- Supports the inner end of the post that carries a robot shoulder's main stop buffer.
- Datum: shoulder axis, x forward, y up, mm. The bracket stands midway between two side plates.
- Below it: a base plate at y -208, and a cross wall from x 122 to 134 with its top at y -158. The wall is welded to the base. Screw heads on the base reach x 76.
- The post is 30 diameter, centred at (138, -58.6). It comes from one side, ends 4 mm past the mid-plane and has an M12 thread in its end.
- Crash load at the post: up to 41 kN, square to the line from the shoulder axis, in either direction.
- 200 a year.

In a crash the post would bend if only its outer end were held, so this bracket has to be as solid as the side plates. I make it of 20 mm S235 plate, plasma-cut and welded to the base and the wall.

The leg is 50 mm wide where it passes the top of the wall, from x 84 to 134. The crash force passes only about 12 mm from the middle of that section, so bending stays near 0.5 kN m. With the direct load this makes about 100 MPa.

The post sits in a socket 14 mm deep, 0.5 mm wider than the post so that it slides in. A 13.5 mm hole through the remaining 6 mm takes an M12 that keeps it there. The socket's lobe has a 30 mm radius.

The lower corner is cut off by 8 mm to clear the wall's weld, and the inner corner is relieved so the plate seats on both faces.

CAD program (CadQuery, mm):

```python
"""Buffer bracket."""

from math import cos, radians, sin
import cadquery as cq

SHOULDER_H = 293
PLATE = 20


def polar(r, angle, about=(0, 0)):
    return (about[0] + r * cos(radians(angle)), about[1] + r * sin(radians(angle)))


CLEAR = {3: 3.4, 4: 4.5, 5: 5.5, 6: 6.6, 8: 9, 10: 11, 12: 13.5}
LEAD = 0.5
J1_H = 50
BOSS_T = 14
FOOT_Z = J1_H + 1 + BOSS_T
FOOT_TOP = FOOT_Z + PLATE - SHOULDER_H  # seen from the shoulder axis
TOE = 134
WALL_H = 50
WALL_T = 12
FRONT_BUFFER = (55, 30, 80)
FRONT_BUFFER_AT = polar(150, -23)
BUFFER_LOBE = 30
FRONT_POST_HOLE = FRONT_BUFFER[1] + 0.5
FRONT_POST_SOCKET = 14
BRACE_BACK = 84


def tangent(centre, r, point, side):
    """Where a line from the point touches the circle."""
    dx, dy = point[0] - centre[0], point[1] - centre[1]
    d2 = dx * dx + dy * dy
    run = side * (d2 - r * r) ** 0.5
    return (centre[0] + r * (r * dx - run * dy) / d2, centre[1] + r * (r * dy + run * dx) / d2)


ledge = FOOT_TOP + WALL_H
front, back, heel, nook = (TOE, ledge), (BRACE_BACK, ledge), (TOE - WALL_T, FOOT_TOP), (TOE - WALL_T, ledge)

bracket = (
    cq.Workplane("XY")
    .polyline([back, (BRACE_BACK, FOOT_TOP), heel, nook, front, tangent(FRONT_BUFFER_AT, BUFFER_LOBE, front, 1)])
    .threePointArc(polar(BUFFER_LOBE, 90, FRONT_BUFFER_AT), tangent(FRONT_BUFFER_AT, BUFFER_LOBE, back, -1))
    .close()
    .extrude(PLATE)
)
# clears the wall's weld
bracket = bracket.edges("|Z").edges(cq.selectors.NearestToPointSelector((*heel, PLATE / 2))).chamfer(8)
bracket = bracket.cut(cq.Workplane("XY").center(*nook).circle(3).extrude(PLATE))

bracket = bracket.cut(cq.Workplane("XY").center(*FRONT_BUFFER_AT).circle(CLEAR[12] / 2).extrude(PLATE))

# A fitting bore with its lead-in.
bracket = bracket.cut(
    cq.Workplane("XY").center(*FRONT_BUFFER_AT).circle(FRONT_POST_HOLE / 2).extrude(FRONT_POST_SOCKET)
)
bracket = (
    bracket.faces("<Z")
    .edges(cq.selectors.NearestToPointSelector((*FRONT_BUFFER_AT, 0)))
    .chamfer(LEAD)
)

result = bracket
```
